Behind the fan of a plug-in power supply, something must hold the fan, stop air from looping back, and screen radio noise. The datum is the fan's axis and its rear face.

- Fan: 50 mm square, 40 g, M3 screws on a 40 mm square; air leaves between diameters 25 and 48.
- Case inside: 54.8 mm above and below the axis, 28.8 mm to the right, 28.3 mm to the left, where 0.5 mm of plastic film lines the wall. From 23.5 mm right of the axis, the cover's lip lowers the top to 53.6 mm.
- M3 case screws, all 5.5 mm behind the datum face: top and floor, 7 mm left of the axis; right wall, 48.5 mm above and below it.
- A circuit board stands at the left, its near face 22.4 mm from the axis. It has a bay 56 mm high about the axis, which ends 1.5 mm behind the datum face.
- At least 850 mm² open to the air, no opening over 10 mm in any direction.
- No welding. 20,000 a year.

One pressing in 1 mm galvanised steel holds the fan; helped by foam baffles under the board, it stops the air, and with conductive foam on the left wall it screens radio noise. Without welded nuts, the threads are collars drawn from the sheet: 2.1 mm long, about four turns of M3. Four take the fan, one each the top and floor screws, two the right wall's. The volume pays for a progressive die.

Three flanges, 10 mm deep, bend back against top, floor and right wall. At the left the plate stops at 22 mm, 0.4 mm short of the board. A wing 55 mm high passes through the board's bay to 28 mm, 0.8 mm short of the metal wall. At 1 mm thick it clears the end of the bay by 0.5 mm.

The screen is two rings of 16 and 20 vents between hub and bore, with 1.1 mm webs between neighbours in a ring. They open about 967 mm², and the longest diagonal is 7.6 mm.

At the left, board, film and foam let radio noise through. With the first wing alone, an opening would run the full 109.6 mm from floor to top, 0.8 mm wide beside the wing and 6.8 mm wide above and below it. So there are two more wings, 4 mm high, above the first and two below, evenly spaced. They leave gaps of 6.4 x 6.8 mm, 9.4 mm across. All five wings end on a strip of conductive foam on the bare wall, which they press from 1.5 mm to 0.8 mm.

This asks something of two neighbours. The board's designer is asked for four slots of 5 x 2 mm, centred 35.9 and 46.4 mm above and below the axis and 0.5 mm behind the datum face. The case's designer is asked for the strip, 6 mm wide from floor to top and centred on the plate, and for film that starts behind it, 3.5 mm behind the datum face. The baffles then stand on the strip, 4.5 mm thick when free instead of 6 mm, with the same slots as the board.

The model, in CadQuery:

```python
"""Fan bracket. Origin: the fan's axis at its rear face. Seen from the front, x: right, y: down, z: to the rear."""

import math
import cadquery as cq

WIDTH = 60
HEIGHT = 112
SHEET, STEEL = 1.2, 1.0  # aluminium skin, steel bulkheads; each is bent at a radius of one thickness
SIDE = WIDTH / 2
IN_X, IN_Z = SIDE - SHEET, HEIGHT / 2 - SHEET
M3 = 3
FLANGE = 10
COLLAR_AT = 5.5
COLLAR_H = 1.1
PLATE_X, PLATE_Z = IN_X - 2 * STEEL, IN_Z - 2 * STEEL  # where the bends begin
FLANGE_X = 22
FLANGE_Z = 52
SCREW_Z = 48.5
FAN_PITCH = 40
FAN_HOLES = [(i * FAN_PITCH / 2, k * FAN_PITCH / 2) for i in (-1, 1) for k in (-1, 1)]
WING_X, WING_Z = 28, 27.5
SLOT_WING = 4  # height of the wings that pass through slots in the board, two above the first wing and two below
SLOT_WING_PITCH = SLOT_WING + (IN_Z - WING_Z - 2 * SLOT_WING) / 3  # leaves three equal gaps up to the wall
SLOT_WINGS = [(-WING_X / 2, i * (WING_Z + k * SLOT_WING_PITCH - SLOT_WING / 2)) for i in (-1, 1) for k in (1, 2)]
SCREEN, SCREEN_WEB = [(12.8, 17.8, 16), (19, 24, 20)], 1.1  # rings of vents behind the fan: from, to, count
RIB_X = (-7, 16.5)


def flange(start, end, collars):
    """A flange that bends up from the x axis, outward to +y, with its tapped collars."""
    s = math.sqrt(0.5)
    part = (
        cq.Workplane("YZ", origin=(start, 0, 0))
        .moveTo(0, 0)
        .threePointArc((2 * STEEL * s, 2 * STEEL * (1 - s)), (2 * STEEL, 2 * STEEL))
        .lineTo(2 * STEEL, FLANGE)
        .lineTo(STEEL, FLANGE)
        .lineTo(STEEL, 2 * STEEL)
        .threePointArc((STEEL * s, STEEL * (2 - s)), (0, STEEL))
        .close()
        .extrude(end - start)
    )
    points = cq.Workplane("XZ", origin=(0, 2 * STEEL, 0)).pushPoints([(x, COLLAR_AT) for x in collars])
    collar = points.circle((M3 + STEEL) / 2).extrude(STEEL + COLLAR_H)
    hole = points.circle(M3 / 2).extrude(STEEL + COLLAR_H)
    return part.union(collar).cut(hole)


SIDE_FLANGE = (-90, PLATE_X, -FLANGE_Z, FLANGE_Z, [-SCREW_Z, SCREW_Z])
BRACKET_FLANGES = [(0, PLATE_Z, -FLANGE_X, FLANGE_X, [RIB_X[0]]), (180, PLATE_Z, -FLANGE_X, FLANGE_X, [-RIB_X[0]]), SIDE_FLANGE]


def screen_vents():
    """The vents, ring by ring."""
    for inner, outer, count in SCREEN:
        half = math.pi / count
        corners = [
            (r, side * (r * math.tan(half) - SCREEN_WEB / 2 / math.cos(half)))
            for r, side in ((inner, -1), (outer, -1), (outer, 1), (inner, 1))
        ]
        vent = cq.Workplane("XY").polyline(corners).close().extrude(STEEL).val()
        for k in range(count):
            yield vent.rotate(cq.Vector(0, 0, 0), cq.Vector(0, 0, 1), 360 * k / count)


bracket = (
    cq.Workplane("XY")
    .moveTo(-FLANGE_X, -PLATE_Z)
    .rect(FLANGE_X + PLATE_X, 2 * PLATE_Z, centered=False)
    .extrude(STEEL)
    .moveTo(-WING_X, -WING_Z)  # fills the board's bay
    .rect(WING_X, 2 * WING_Z, centered=False)
    .extrude(STEEL)
    .pushPoints(SLOT_WINGS)  # all wings end on conductive foam on the bare wall
    .rect(WING_X, SLOT_WING)
    .extrude(STEEL)
)
for vent in screen_vents():
    bracket = bracket.cut(cq.Workplane(obj=vent))

for turn, edge, *sizes in BRACKET_FLANGES:
    bracket = bracket.union(flange(*sizes).translate((0, edge, 0)).rotate((0, 0, 0), (0, 0, 1), turn))

fan_points = cq.Workplane("XY").pushPoints(FAN_HOLES)
bracket = bracket.union(fan_points.circle((M3 + STEEL) / 2).extrude(STEEL + COLLAR_H))
bracket = bracket.cut(fan_points.circle(M3 / 2).extrude(STEEL + COLLAR_H))

result = bracket
```
